Our tensile tester clamps flat specimens up to 12 mm thick between two jaws. Design the frame that holds the jaws and their screws.

Take the load axis as datum. Each jaw is 15 mm thick, 30 wide and 36 high, and must retreat 8 mm from the axis. It slides on the frame's floor, which keeps it from turning; its lower rear edge is bevelled 6 mm. An M12 clamp screw pushes each jaw at mid-height, square to the axis. With the jaws shut, the screw's knob begins 52 mm from the axis. Nothing may stand beyond the jaws' tips, because the two grips travel close together.

An M12 stem on the axis enters from behind, up to 16.4 mm deep, and is locked by a nut on the frame's back.

Each screw presses with 6 kN at 12 N m. The jaws slip at about 5.4 kN of pull. The screws are worked at every test, among rubber dust. We need 400 a year.

The screws push outward on both sides, so the frame is a U that closes the clamping force within itself. Its throat is 2 x (15 + 8) = 46 mm wide and 36 mm deep, level with the jaws' tips. The corner radii of 6.5 mm suit the jaws' bevels.

The floor is 18 mm thick, so the stem ends at least 1.6 mm below the sliding jaws. It is also the weakest section. The clamping force acts 27 mm from its middle, and the stem's thread leaves 18 of the 30 mm width: 6,000 x 27/(18 x 18²/6) + 6,000/(18 x 18) = 185 N/mm².

Mild steel would have little in hand, and its threads would wear. The body is therefore milled from 42CrMo4 block that is bought hardened and tempered, so no heat treatment distorts it afterwards.

Arms 19 mm thick give the clamp screws 19 mm of thread. The body is then 84 mm wide and stays 10 mm clear of each knob.

CAD program (build123d, mm):

```python
"""Grip body."""

from build123d import *

UP = (0, 0, 1)
RIGHT = (1, 0, 0)
REAR = (0, 1, 0)
ORIGIN = (0, 0, 0)
ON_FACE = (Align.CENTER, Align.CENTER, Align.MIN)
EDGE = 0.5
GRIP_W, GRIP_H, GRIP_T, GRIP_SHOULDER, GRIP_TIP, THROAT_W, THROAT_H = 84, 54, 30, (16, 17), 2, 46, 36
THROAT_R = 6.5
CLAMP_Z = GRIP_H - THROAT_H / 2


def facing(point, way):
    """The place at a point, with its z axis along a way."""
    return Plane(origin=point, x_dir=REAR if abs(way[0]) == 1 else RIGHT, z_dir=way).location


def outline(corners, plane=Plane.XY):
    """A sketch through corners (u, v), or (u, v, radius) where they are rounded."""
    with BuildSketch() as sketch:
        with BuildLine():
            Polyline(*[c[:2] for c in corners], close=True)
        make_face()
        for u, v, radius in (c for c in corners if len(c) == 3):
            fillet(sketch.vertices().sort_by_distance((u, v, 0))[0], radius)
    return plane * sketch.sketch


def both_sides(corners):
    """A half outline and its mirror image about u = 0."""
    return corners + [(-c[0], *c[1:]) for c in reversed(corners)]


def bosses(places, way, d, length, mode=Mode.ADD):
    with Locations(*[facing(p, way) for p in places]):
        Cylinder(d / 2, length, align=ON_FACE, mode=mode)


def holes(places, way, d, depth):
    bosses(places, way, d, depth, Mode.SUBTRACT)


x = GRIP_W / 2
half = [(x - GRIP_SHOULDER[0], 0), (x, GRIP_SHOULDER[1]), (x, GRIP_H - GRIP_TIP), (x - GRIP_TIP, GRIP_H),
        (THROAT_W / 2, GRIP_H), (THROAT_W / 2, GRIP_H - THROAT_H, THROAT_R)]
with BuildPart() as part:
    extrude(outline(both_sides(half), Plane.XZ), GRIP_T / 2, both=True)
    chamfer(part.edges().group_by(Axis.Y)[0] + part.edges().group_by(Axis.Y)[-1], EDGE)
    holes([ORIGIN], UP, 12, GRIP_H - THROAT_H)  # M12
    holes([(-x, 0, CLAMP_Z)], RIGHT, 12, GRIP_W)  # M12

result = part.part
```
